- Lifts one corner of a small quadcopter, turning anticlockwise seen from above.
- Lift: 0.35 N at 4,600 rpm for at most 4.4 mN m; 0.59 N at 6,000 rpm for at most 7.0 mN m.
- Datum (mm): top of the bearing neck below, on the rotor's axis.
- Shaft: 2.0 across, ends at 11.6. Two flats 1.6 apart start at 4.5. A 1.25 cross hole at 10.2 runs square to the flats, for a 1.2 screw, 4.5 long with a head 2.3 across.
- A bright cap, 4.0 deep inside, is pushed on from above with its rim at 8.7. Its bore is 5.92 for the first 2.2 from the rim, then narrows to 3.0 at the roof.
- Neighbouring rotors are 156 away in flight. Stowed, the next blades lie parallel at the same height, 18.3 from axis to axis.
- The canopy reaches under the blade tips. It rises to about 0.8 there in flight, and to 2.8 when stowed.
- It strikes walls and furniture; people may be near.
- Clockwise propellers fit the same shaft, so assembly must tell them apart. The top of the neck has one dimple where this hand belongs, and two for the other.
- 400,000 a year.

Low torque calls for a large disc, and neighbours 156 mm away allow 140 mm with 16 mm between tips. PP bends in a strike rather than splintering, and hub and two blades come out of the mould as one piece.

Seen from above, the blade is widest at about 21 mm radius: 8.0 mm ahead of its axis and 9.0 mm behind. It therefore passes its neighbour when stowed. Toward the tip its underside is 3.8 mm above the datum, which clears the canopy by about 3 mm in flight and 1 mm when stowed. Its angle falls from about 21° at 10 mm radius to 12° at the tip. The section is 1.1 to 1.5 mm thick over most of the span and ends in an edge of 0.4 to 0.6 mm, so that the plastic fills it.

The blind bore has flats 1.63 mm apart, which carry the torque and line up the cross screw. Its roof rests on the shaft's end. A spigot 6 mm across grips the cap, which hides the screw. One dimple on the shoulder marks this hand.

CAD program (FreeCAD, mm):

```python
"""Propeller A. The brief's datum, the top of the bearing neck, is at z = 43.5."""

import FreeCAD as App
import Part
from FreeCAD import Vector
from math import radians, tan

SHAFT_R = 1
FLATS_Z = 48
SHAFT_Z1 = 55.1
FLATS = 1.6
BLADE = [(1, 3.0, 50.4, 3.0, 46.8, 1.9), (10, 5.4, 51.0, 5.9, 46.7, 1.5), (20, 8.1, 51.5, 9.1, 46.4, 1.25), (32, 7.4, 51.2, 8.3, 46.7, 1.15),
         (45, 6.4, 50.8, 7.2, 47.1, 1.1), (58, 5.6, 50.3, 6.2, 47.4, 1.1), (71, 4.7, 49.7, 5.2, 47.6, 1.1)]
PROP_R, CAMBER = 70, 0.045  # the camber as a share of the chord
SECTION = [(0, 0), (0.015, 0.52), (0.06, 0.8), (0.18, 0.96), (0.35, 1), (0.55, 0.96), (0.72, 0.88), (0.87, 0.73), (1, 0.37)]
HUB_R, HUB_Z0, HUB_WIDEST = 4.3, 44, 48.8
CAP_Z = 52.2
CAP_TOP = 57.3
HUB_BORE_R, HUB_FLATS, HUB_CORE_Z = SHAFT_R + 0.01, FLATS + 0.03, 50
SPIGOT_R = 3
SPIGOT_Z = 55.9
CROSS_Z = 53.7
CROSS_SEAT = 1.6
TINY = 1.2


def turned(*points):
    """A profile of (radius, z) points, revolved about z."""
    profile = [Vector(r, 0, z) for r, z in points]
    return Part.Face(Part.makePolygon(profile + profile[:1])).revolve(Vector(0, 0, 0), Vector(0, 0, 1), 360)


def block(x0, x1, y0, y1, z0, z1):
    """A box between two values on each axis."""
    return Part.makeBox(abs(x1 - x0), abs(y1 - y0), abs(z1 - z0), Vector(min(x0, x1), min(y0, y1), min(z0, z1)))


def hand_marks(hand, r, z):
    """One dimple for hand 1 (anticlockwise) and two for hand -1, sunk in the shoulder that the cap covers."""
    return [Part.makeCone(0.4, 0.4 - 0.2 * tan(radians(15)), 0.2, Vector(x, 0, z), Vector(0, 0, -1))
            for x in ((r,) if hand > 0 else (r, -r))]


def blade_rows():
    """The blade's table at every 5 mm of radius."""
    rows = []
    for r in range(BLADE[0][0], BLADE[-1][0] + 1, 5):
        a, b = next((a, b) for a, b in zip(BLADE, BLADE[1:]) if r <= b[0])
        rows.append([u + (v - u) * (r - a[0]) / (b[0] - a[0]) for u, v in zip(a, b)])
    return rows


def camber_point(row, hand, s):
    """On a section's camber line, a share s of the chord behind the leading edge."""
    r, ahead, z_lead, behind, z_trail, _ = row
    chord = ahead + behind
    return Vector(r, hand * (ahead - s * chord), z_lead + (z_trail - z_lead) * s + 4 * CAMBER * chord * s * (1 - s))


def aerofoil(row, hand):
    """A round nose, the greatest thickness at a third of the chord, and a trailing edge from 0.6 near the hub to 0.4 at the tip."""
    points = [camber_point(row, hand, s) + Vector(0, 0, side * share * row[5] / 2) for side, run in ((1, SECTION[:0:-1]), (-1, SECTION)) for s, share in run]
    curve = Part.BSplineCurve()
    curve.interpolate(Points=points, Parameters=[float(i) for i in range(len(points))])
    return Part.Wire([curve.toShape(), Part.LineSegment(points[-1], points[0]).toShape()])


def cross_screw_holes():
    """The pilot hole through the spigot, and the well for the screw's head on its +y side."""
    return [Part.makeCylinder(0.4 * TINY, 2 * HUB_R, Vector(0, -HUB_R, CROSS_Z), Vector(0, 1, 0)),
            Part.makeCylinder(TINY, HUB_R - CROSS_SEAT, Vector(0, CROSS_SEAT, CROSS_Z), Vector(0, 1, 0))]


hand = 1

_, ahead, _, behind, _, _ = BLADE[-1]
marks, holes = hand_marks(hand, HUB_R - 0.65, CAP_Z), cross_screw_holes()

corners = [Vector(0, hand * (ahead + 8), HUB_Z0), Vector(PROP_R, hand * (ahead + 0.3), HUB_Z0),
           Vector(PROP_R, -hand * (behind + 0.3), HUB_Z0), Vector(0, -hand * (behind + 8), HUB_Z0)]
outline = Part.Face(Part.makePolygon(corners + corners[:1])).extrude(Vector(0, 0, CAP_TOP - HUB_Z0))
# rounds the corners of the tip
outline = outline.makeFillet(2.6, [e for e in outline.Edges if e.CenterOfMass.x > PROP_R - 0.01 and e.BoundBox.ZLength > 1])

blade = Part.makeLoft([aerofoil(row, hand) for row in blade_rows()], True, False, False, 8)
blade = blade.common(outline)

# blind, with a lead-in and two flats: its roof rests on the shaft's end
bore = turned((0, HUB_Z0), (HUB_BORE_R + 0.3, HUB_Z0), (HUB_BORE_R + 0.04, HUB_Z0 + 0.5), (HUB_BORE_R, FLATS_Z), (HUB_BORE_R, SHAFT_Z1), (0, SHAFT_Z1))
for side in (1, -1):
    bore = bore.cut(block(-2, 2, side * HUB_FLATS / 2, side * 2, FLATS_Z + 0.2, SHAFT_Z1))

prop = turned((0, HUB_Z0), (HUB_R - 0.7, HUB_Z0), (HUB_R - 0.08, HUB_Z0 + 1.6), (HUB_R, HUB_WIDEST), (HUB_R - 0.06, CAP_Z),
              (SPIGOT_R, CAP_Z), (SPIGOT_R, CAP_Z + 2), (1.6, SPIGOT_Z), (0, SPIGOT_Z))
prop = prop.fuse([blade, blade.rotated(Vector(0, 0, 0), Vector(0, 0, 1), 180)]).removeSplitter()
core = turned((1.8, HUB_Z0), (3.05, HUB_Z0), (2.99, HUB_CORE_Z), (1.9, HUB_CORE_Z))
prop = prop.cut(core)  # cored from below
prop = prop.cut([bore] + marks + holes).removeSplitter()

result = prop
Part.show(result)
```
